A pipette's volume dial must click twenty times a turn, in both directions, and stay where it is set. Its top drum has twenty V-notches in the upper face, at 8.3 mm radius, 1 mm deep with 35° flanks. Please design the spring that presses into them and holds the drum with at least 20 N mm before friction.

Take the drum's axis and upper face as datum. The frame's spine ends 0.5 mm above that face. It runs from 10.45 to 17.25 mm out and is up to 10.9 mm wide. At each setting one notch points at its middle. A 1.6 mm axle stands 0.3 mm out of the spine, 11.97 mm from the axis. A 1.8 mm screw, 14.8 mm out, draws the handle's ledge down towards the spine.

A shaft slides through the centre, and its 11 mm collar comes down to 1.6 mm above the face. The handle's bore is 21.1 mm. The notches are greased. The coldest use is at 4 °C. We need 50,000 a year.

Two noses share the work. On 35° flanks at 8.3 mm radius, 20 N mm takes 20 / (2 × 0.70 × 8.3) = 1.7 N each. I aim for 2.0 N, to be tested.

The spring is stamped from 0.4 mm stainless 301 strip. Its tab is clamped between spine and ledge. A 1.7 mm hole finds the axle and a 1.9 mm hole lets the screw through.

Two arms, 2.4 mm wide, curve round the shaft inside the handle's bore. That makes them long enough to be soft: they are bent 0.9 mm in a notch, so 0.1 mm of height error changes the force by only a ninth. On a crest they are bent 1.37 mm and press with 3.1 N.

That error sets the bend. Noses that sit 0.1 mm high keep 1.8 N each and hold 2 × 1.8 × 0.70 × 8.3 = 21 N mm. With a bend of only 0.8 mm, the same error would leave 1.58 N each and 18.4 N mm, 1.6 short of the need.

Each nose lies 126° from the spine. That is seven notches, so both drop in together. The noses are bent to 1.6 mm inside, four times the thickness, and so 2 mm outside. Their sides slope at 45°, steeper than the notch, so only the round touches, whichever way the dial turns.

The part in FreeCAD (millimetres):

```python
"""Click spring, drawn free. The origin is on the drum's axis, level with the spine's end: 0.5 mm above the drum's upper face. The spine lies toward +x."""

import math
import FreeCAD as App
import Part
from FreeCAD import Vector

PLAY = 0.15
CLOSE = 0.05
CLICKS = 20
RIB_Z = 56
THROAT_W = 11.2
LEDGE_X = 17.25
MODULE = 0.63
RING_TEETH = 30
PINION_TEETH = 8
UNITS_H = 11.6
THOUSANDS_H = 7
STAGE = 7.5
AXLE_X = MODULE * (RING_TEETH + PINION_TEETH) / 2
AXLE_D = 1.6
CLICK_T = 0.4
CLICK_PRELOAD = 0.9
NOTCH = 1
NOSE_R, NOSE_W, NOSE_ANGLE, NOSE_ROOT, NOSE_TAIL, NOSE_BEND_R = 8.3, 2.6, 7 * 360 / CLICKS, 3.5, 1.7, 4 * CLICK_T
FRAME_TOP = RIB_Z - CLICK_T
FLOOR_Z = 29
FRAME_SCREW_D = 1.8
HUNDREDS_Z = FLOOR_Z + THOUSANDS_H
UNITS_Z = HUNDREDS_Z + STAGE
NOSE_DROP = FRAME_TOP - UNITS_Z - UNITS_H + NOTCH + CLICK_PRELOAD + 0.3  # to the corner of the nose's middle line
EJECTOR_X = 14.8


def mirrored(*points):
    """An outline's points on the +y side, followed by their mirror images."""
    return [*points, *((x, -y) for x, y in reversed(points) if y)]


def spine_plan(front, z):
    """Outline of the frame's spine, which keys in the handle's throat, and of the click spring's tab on it."""
    side = THROAT_W / 2 - PLAY
    outline = mirrored((LEDGE_X, FRAME_SCREW_D), (AXLE_X + 2.2, FRAME_SCREW_D), (AXLE_X + 1, side - 0.9), (AXLE_X - 0.3, side), (front + 0.1, side), (front, 0))
    points = [Vector(x, y, z) for x, y in outline]
    return Part.Face(Part.makePolygon(points + points[:1]))


def click_plate():
    """The click spring's flat part: its tab, and two arms that end short of their noses."""
    turn = App.Rotation(Vector(0, 0, 1), NOSE_ANGLE)
    outer = turn.multVec(Vector(NOSE_R + NOSE_W / 2, -NOSE_ROOT, 0))
    inner = turn.multVec(Vector(NOSE_R - NOSE_W / 2, -NOSE_ROOT, 0))
    outer_end = Vector(outer.x, -outer.y, 0)
    inner_end = Vector(inner.x, -inner.y, 0)
    arms = Part.Face(Part.Wire([
        Part.Arc(outer, Vector(outer.Length, 0, 0), outer_end).toShape(),
        Part.LineSegment(outer_end, inner_end).toShape(),
        Part.Arc(inner_end, Vector(inner.Length, 0, 0), inner).toShape(),
        Part.LineSegment(inner, outer).toShape(),
    ]))
    up = Vector(0, 0, CLICK_T)
    plate = arms.extrude(up).fuse(spine_plan(NOSE_R - 0.2, 0).extrude(up)).removeSplitter()
    corners = [e for e in plate.Edges if e.BoundBox.ZLength > CLICK_T / 2 and e.CenterOfMass.x > NOSE_R - 1 and abs(e.CenterOfMass.y) > 1]
    plate = plate.makeFillet(CLICK_T, corners)
    for x, d in ((AXLE_X, AXLE_D), (EJECTOR_X, FRAME_SCREW_D)):
        plate = plate.cut(Part.makeCylinder(d / 2 + CLOSE, CLICK_T, Vector(x, 0, 0)))
    return plate


middle = CLICK_T / 2
bend_r = NOSE_BEND_R + middle
# centres (y, z) of the nose's two bends
root_bend = (-NOSE_DROP - bend_r * math.tan(math.radians(22.5)), middle - bend_r)
tip_bend = (0, middle - NOSE_DROP + bend_r * math.sqrt(2))


def nose_point(y, z):
    """A point on the nose's inner side face."""
    return Vector(NOSE_R - NOSE_W / 2, y, z)


def bend_point(centre, radius, angle):
    """A point on one of the nose's bends."""
    a = math.radians(angle)
    return nose_point(centre[0] + radius * math.cos(a), centre[1] + radius * math.sin(a))


def nose_line(offset):
    """Points along the nose, offset upwards from its middle line."""
    shift = offset * math.sqrt(0.5)
    return [
        nose_point(-NOSE_ROOT, middle + offset),
        *(bend_point(root_bend, bend_r + offset, angle) for angle in (90, 67.5, 45)),
        *(bend_point(tip_bend, bend_r - offset, angle) for angle in (225, 270, 315)),
        nose_point(NOSE_TAIL - shift, middle - NOSE_DROP + NOSE_TAIL + shift),
    ]


# out along the top, back along the bottom
top, bottom = nose_line(middle), nose_line(-middle)[::-1]
edges = []
for p, other in ((top, bottom), (bottom, top)):
    edges += [
        Part.LineSegment(p[0], p[1]).toShape(),
        Part.Arc(p[1], p[2], p[3]).toShape(),
        Part.LineSegment(p[3], p[4]).toShape(),
        Part.Arc(p[4], p[5], p[6]).toShape(),
        Part.LineSegment(p[6], p[7]).toShape(),
        Part.LineSegment(p[7], other[0]).toShape(),
    ]
nose = Part.Face(Part.Wire(edges)).extrude(Vector(NOSE_W, 0, 0))
origin, axis = Vector(0, 0, 0), Vector(0, 0, 1)
noses = [
    nose.rotated(origin, axis, NOSE_ANGLE),
    nose.mirror(origin, Vector(0, 1, 0)).rotated(origin, axis, -NOSE_ANGLE),
]

spring = click_plate().multiFuse(noses).removeSplitter()

result = spring
Part.show(result)
```
